High on a robot's tower, 1.8 m above the floor, a small camera must look 40° down into the aisle. The tower's wall there is 3 mm thick, slightly bowed, and made of two halves that meet in a vertical ridge. An opening 62 mm wide and 80 mm high, with 22 mm corners, is centred on that ridge. The camera is 18 mm in diameter and 24 mm long, with a 23 mm rim at its front, and weighs 14 g. Frame sheet lies 34 mm behind the ridge. A fan duct fixed to it ends 0.5 mm behind the wall, with its underside 4.5 mm above the opening; 30 K of warming lifts the plastic wall there by 1.5 mm against frame and duct. Either half of the wall must still come off for service, and what shows should look like part of the tower. 200 a year.

The camera weighs next to nothing, so looks and angle decide the shape. An oval plate, 0.6 mm clear of the opening all round, follows the bow and ridge of the wall and lies flush with it. From it grows a 34 mm round cowl, tipped 40° down, with an 18.2 mm hole into which the camera is bonded. The cowl's front is centred 8 mm outside the ridge, so the camera looks past the wall below it and its rim clears the plate by 0.6 mm. At 7 mm the rim's lower edge would meet the plate and hold the camera 0.5 mm off its seat. Inside, it is cut off 10 mm behind the ridge, well clear of the frame.

Behind the wall a flange 1.9 mm thick reaches 4 mm past the opening, but only 2 mm at its top edge. It is bonded to one half only, so the other half still comes away. The top edge lies 2.5 mm below the fan duct, and still 1 mm below it when the wall is 30 K warmer. At 4 mm past the opening it would have only 0.5 mm, and the warm wall would press it 1 mm into the duct.

A tilted cowl on a doubly shaped plate suits laser-sintered PA12, which needs no tool at 200 a year. It is painted like the tower.

The part in CadQuery (millimetres):

```python
"""Aisle camera mount. An oval plate, flush in the tower, with a cowl that tips its camera down; a flange behind it is bonded to one half of the tower's wall.

x runs along the wall, y from the aisle into the tower, z up from the floor; the ridge stands at x = -20, y = 128, and the opening's middle at z = 1835.
"""

from math import cos, radians, sin
import cadquery as cq

WALL = 3  # formed covers
BOND = 0.1  # glue line
TOWER_X = -20
TOWER_Y0, TOWER_Y1, TOWER_CORNER_Y = 128, 300, 147
TOWER_HALF = 128  # half length at the aisle corners
OVAL = dict(w=62, h=80, r=22, z=1835)
EYE_D = 18
EYE_TILT = 40


def tower(inset, z, height):
    """The tower's body behind its bowed aisle face, ridged at the seam."""
    plan = (
        cq.Workplane("XY", origin=(TOWER_X, 0, z))
        .moveTo(0, TOWER_Y0)
        .threePointArc((TOWER_HALF / 2, TOWER_Y0 + 6.5), (TOWER_HALF, TOWER_CORNER_Y))
        .lineTo(TOWER_HALF, TOWER_Y1)
        .lineTo(-TOWER_HALF, TOWER_Y1)
        .lineTo(-TOWER_HALF, TOWER_CORNER_Y)
        .threePointArc((-TOWER_HALF / 2, TOWER_Y0 + 6.5), (0, TOWER_Y0))
        .close()
    )
    if inset:
        plan = plan.offset2D(-inset, "intersection")
    return plan.extrude(height)


def oval_opening(grow=0):
    return (
        cq.Workplane("XZ", origin=(TOWER_X, 150, OVAL["z"]))
        .rect(OVAL["w"] + 2 * grow, OVAL["h"] + 2 * grow)
        .extrude(50)
        .edges("|Y")
        .fillet(OVAL["r"] + grow)
    )


AISLE_EYE = cq.Plane(
    origin=(TOWER_X, TOWER_Y0 - 8, OVAL["z"] - 10),  # far enough out for the camera's rim to clear the plate
    xDir=(1, 0, 0),
    normal=(0, -cos(radians(EYE_TILT)), -sin(radians(EYE_TILT))),
)


def layer(outer, inner, grow, top=60):
    """A layer of the wall within the grown opening, up to top above its middle."""
    z0 = OVAL["z"] - 60
    return (
        tower(outer, z0, 60 + top)
        .cut(tower(inner, z0, 120))
        .intersect(oval_opening(grow))
    )


plate = layer(0, WALL + 1, -0.6)
flange = layer(WALL + BOND, WALL + 2, 4, OVAL["h"] / 2 + 2)  # the flange's top edge stays below the fan duct

cowl = (
    cq.Workplane(AISLE_EYE)
    .circle(17)
    .extrude(-45)
    .edges("<Y")
    .fillet(2)
)
behind = cq.Workplane("XY", origin=(TOWER_X, TOWER_Y0 + 10, OVAL["z"])).box(
    200, 100, 200, centered=(True, False, True)
)
eye = cq.Workplane(AISLE_EYE).circle(EYE_D / 2 + BOND).extrude(-50)

result = cowl.cut(behind).union(plate).union(flange).cut(eye)
```
